- Job: cover the battery of a spraying drone against rain and mist, and carry its satellite receiver. It is lifted off by hand at every battery change.
- Datum: centre of the upper deck's top face; y to the rear, z up.
- Deck edge: x = ±141, y = ±206, with four corner facets 208 mm from the centre, square to lines at 36 degrees from x.
- An M4 thread, square to each facet, in a lug behind it at x = ±122.8, y = ±184.3, z = 4.3.
- Under each lug a 40 mm arm tube runs out square to the facet, its top at z = -5.2.
- Foam strips, 5 mm square, are stuck inside the skirt at the front, rear and sides. The deck's edge squeezes them to 3.5 mm.
- Battery: 170 wide, 236 long, centred at y = 48, from z = 10 to 120; edges rounded 10 mm; strap buckles reach z = 125.
- Two 8 mm battery leads leave at the tail, x = 42, z = 15.
- Receiver: 54 mm across, 15 high, 45 g, one M4 screw; it needs open sky.
- Propeller tips pass 317 mm from the centre, on lines at 42 degrees from x.
- 200 a year.

A big, light cover at 200 a year suits one vacuum-forming tool. ASA sheet takes the sun, and the skin is 1.2 mm.

The shape is an eight-sided frustum on a skirt. The skirt has 3 degrees of draft and the sides above lean far more, so it releases from the form. Outer edges are rounded 11 mm to keep the sheet from thinning sharply. The faces pass the battery's upper rear corners with about 2 mm to spare, and the crown leaves height for the receiver above the battery.

The skirt hangs about 5 mm below the deck's top and flares 2 mm at the rim, which stiffens the free edge and sheds water outside the deck. The rim clears the arm tubes by only 0.5 mm, so it must not be trimmed lower. Four 4.5 mm holes meet the lugs. A 34 mm notch, open at the rim, lets the canopy lift off over the battery leads. Raised fields on the nose, sides and crown and two scoops at the front are formed in the same pull.

The part in CadQuery (millimetres):

```python
"""Canopy. The deck's top face, z = 0 in the brief, is at z = 443.2 here."""

import math
import cadquery as cq

MOTOR_X, MOTOR_Y, ARM_Z, ARM_ANGLE = 516, 470, 418, 36
ROOT_U = -486
CLEAR = {3: 3.4, 4: 4.5, 5: 5.5}
ROOT_W = 52
LUG_SCREW_W = 29.5
COS, SIN = math.cos(math.radians(ARM_ANGLE)), math.sin(math.radians(ARM_ANGLE))
ROOT_X, ROOT_Y = MOTOR_X + ROOT_U * COS, MOTOR_Y + ROOT_U * SIN
BODY_Y = ROOT_Y + ROOT_W / 2 * COS
BODY_FACET = ROOT_X * COS + ROOT_Y * SIN
CANOPY_R, CANOPY_T, CANOPY_DRAFT, CROWN_SLOPE = 11, 1.2, 3, 3
RIM_Z, SKIRT_Z, CROWN_Z, RIM_FLARE = 438.5, 463, 598, 2
SKIRT = (134, 199, 199, BODY_FACET - 9.8, BODY_FACET - 9.8)
CROWN = (53, 46, 172, 60, 134)
BADGE = (0.52, 46, 3, 40)  # how far up the face, radius, height, flank angle
SIDE_BADGE = (0.72, 17, 2, 25)
SIDE_BADGE_Y = 120
SCOOP = (0.37, 23, 0.9, 12, 6, 42)  # lower end and radius, upper end and radius, depth, flank angle
TOP_FIELD, TOP_FIELD_Y = (80, 130, 2), 78  # from the crown's front edge
GNSS_Y = 46
CROWN_FACE = cq.Plane(
    origin=(0, -CROWN[1], CROWN_Z - 0.5),
    xDir=(1, 0, 0),
    normal=(0, math.sin(math.radians(CROWN_SLOPE)), math.cos(math.radians(CROWN_SLOPE))),
)
NOTCH_Z, NOTCH_D = 449, 34  # in the tail of the skirt, for the battery's leads
SOCKET_X = 42


def tan(degrees):
    return math.tan(math.radians(degrees))


def shifted(plane, x, y, z):
    """The plane with its origin moved in its own coordinates."""
    return cq.Plane(plane.toWorldCoords((x, y, z)), plane.xDir, plane.zDir)


def octagon(half, front, rear, front_facet, rear_facet, grow=0):
    """Corners of a plan whose four facets stand square to the arms, anticlockwise from the nose."""
    half, front, rear, front_facet, rear_facet = (size + grow for size in (half, front, rear, front_facet, rear_facet))
    right = [
        ((front_facet - front * SIN) / COS, -front),
        (half, (half * COS - front_facet) / SIN),
        (half, (rear_facet - half * COS) / SIN),
        ((rear_facet - rear * SIN) / COS, rear),
    ]
    return right + [(-x, y) for x, y in right[::-1]]


def canopy_face(k):
    """The k-th sloping face of the canopy: its outer plane, with the origin over the middle of its lower edge, and the middle of its upper edge in that plane."""
    low, high = octagon(*SKIRT), octagon(*CROWN)
    a, b = cq.Vector(*low[k - 1], SKIRT_Z), cq.Vector(*low[k], SKIRT_Z)
    c, d = cq.Vector(*high[k - 1], CROWN_Z), cq.Vector(*high[k], CROWN_Z)
    plane = cq.Plane((a + b) * 0.5, b - a, (b - a).cross(c - a))
    return shifted(plane, 0, 0, CANOPY_R), plane.toLocalCoords((c + d) * 0.5)


def drop(plane, radius, corner):
    """A circle with its upper right quarter squared."""
    diagonal = radius * math.sqrt(0.5)
    return (
        cq.Workplane(plane)
        .moveTo(0, radius)
        .threePointArc((-diagonal, -diagonal), (radius, 0))
        .lineTo(radius, radius - corner)
        .tangentArcPoint((-corner, corner))
        .close()
        .val()
    )


def taper_slot(plane, low, low_r, high, high_r):
    """Two circles and their common tangents."""
    along = high - low
    turn = math.atan2(along.y, along.x)
    lean = math.acos((low_r - high_r) / along.Length)

    def on_circle(centre, radius, angle):
        return centre.x + radius * math.cos(angle), centre.y + radius * math.sin(angle)

    return (
        cq.Workplane(plane)
        .moveTo(*on_circle(low, low_r, turn + lean))
        .threePointArc(on_circle(low, low_r, turn + math.pi), on_circle(low, low_r, turn - lean))
        .lineTo(*on_circle(high, high_r, turn - lean))
        .threePointArc(on_circle(high, high_r, turn), on_circle(high, high_r, turn + lean))
        .close()
        .val()
    )


def rounded_field(plane, width, length, radius):
    return cq.Workplane(plane).rect(width - 2 * radius, length - 2 * radius).offset2D(radius).val()


def skirt_outline(z, radius):
    outline = octagon(*SKIRT, (SKIRT_Z - RIM_Z) * tan(CANOPY_DRAFT))
    return cq.Wire.makePolygon([cq.Vector(x, y, z) for x, y in outline], close=True).offset2D(radius)[0]


def canopy_body(inset, low=RIM_Z):
    """The canopy as a solid, inset from its outer skin and cut off at a height."""
    base_z = RIM_Z - 30
    levels = (
        (base_z, octagon(*SKIRT, (SKIRT_Z - base_z) * tan(CANOPY_DRAFT))),
        (SKIRT_Z, octagon(*SKIRT)),
        (CROWN_Z, octagon(*CROWN)),
    )
    rims = [[cq.Vector(x, y, z) for x, y in outline] for z, outline in levels]
    facets = [
        (lower[k - 1], lower[k], upper[k], upper[k - 1])
        for lower, upper in zip(rims, rims[1:])
        for k in range(8)
    ]
    faces = [
        cq.Face.makeFromWires(cq.Wire.makePolygon(corners, close=True))
        for corners in (rims[0][::-1], *facets, rims[-1])
    ]
    core = (
        cq.Workplane(obj=cq.Solid.makeSolid(cq.Shell.makeShell(faces)))
        .cut(cq.Workplane(CROWN_FACE).rect(900, 900).extrude(100))
        .solids()
    )
    body = core.shell(CANOPY_R - inset).union(core)
    body = body.cut(cq.Workplane(origin=(0, 0, low)).rect(900, 900).extrude(-100))

    # the rim flares out at 45 degrees
    bend = RIM_Z + RIM_FLARE - inset * tan(22.5)
    rim = [skirt_outline(z, CANOPY_R - inset + bend - z) for z in (low, bend + 1)]
    body = body.union(cq.Solid.makeLoft(rim, True))

    # raised fields on the nose and on both sides
    for k, (up, radius, high, flank), across in (
        (0, BADGE, 0),
        (2, SIDE_BADGE, SIDE_BADGE_Y),
        (6, SIDE_BADGE, -SIDE_BADGE_Y),
    ):
        face, top = canopy_face(k)
        levels = [(h - inset, inset * tan(flank / 2) + h / tan(flank)) for h in (-0.5, high)]
        badge = [drop(shifted(face, across, up * top.y, h), radius - less, 10 - less) for h, less in levels]
        body = body.union(cq.Solid.makeLoft(badge, True))

    # field on the crown
    levels = [(h - inset, inset * tan(20) + h / tan(40)) for h in (-0.5, TOP_FIELD[2])]
    field = [
        rounded_field(
            shifted(CROWN_FACE, 0, TOP_FIELD_Y, CANOPY_R + h),
            TOP_FIELD[0] - 2 * less,
            TOP_FIELD[1] - 2 * less,
            16 - less,
        )
        for h, less in levels
    ]
    body = body.union(cq.Solid.makeLoft(field, True))

    # a scoop in each front corner
    start, start_r, end, end_r, deep, flank = SCOOP
    for k in (1, 7):
        face, top = canopy_face(k)
        levels = [(h - inset, inset * tan(flank / 2) + h / tan(flank)) for h in (-deep, 0.5)]
        scoop = [
            taper_slot(shifted(face, 0, 0, h), top * start, start_r + more, top * end, end_r + more)
            for h, more in levels
        ]
        body = body.cut(cq.Solid.makeLoft(scoop, True))
    return body


canopy = canopy_body(0).cut(canopy_body(CANOPY_T, RIM_Z - 5))
for x, y in ((1, -1), (1, 1), (-1, 1), (-1, -1)):
    root = cq.Plane(
        origin=(x * ROOT_X, y * ROOT_Y, ARM_Z + LUG_SCREW_W),
        xDir=(0, 0, 1),
        normal=(x * COS, y * SIN, 0),
    )
    canopy = canopy.cut(cq.Workplane(root).circle(CLEAR[4] / 2).extrude(6, both=True))

gnss = shifted(CROWN_FACE, 0, GNSS_Y, CANOPY_R + TOP_FIELD[2])
canopy = canopy.cut(cq.Workplane(gnss).circle(CLEAR[4] / 2).extrude(4, both=True))

canopy = canopy.cut(
    cq.Workplane("XZ", origin=(SOCKET_X, BODY_Y, NOTCH_Z)).circle(NOTCH_D / 2).extrude(10, both=True)
)

result = canopy
```
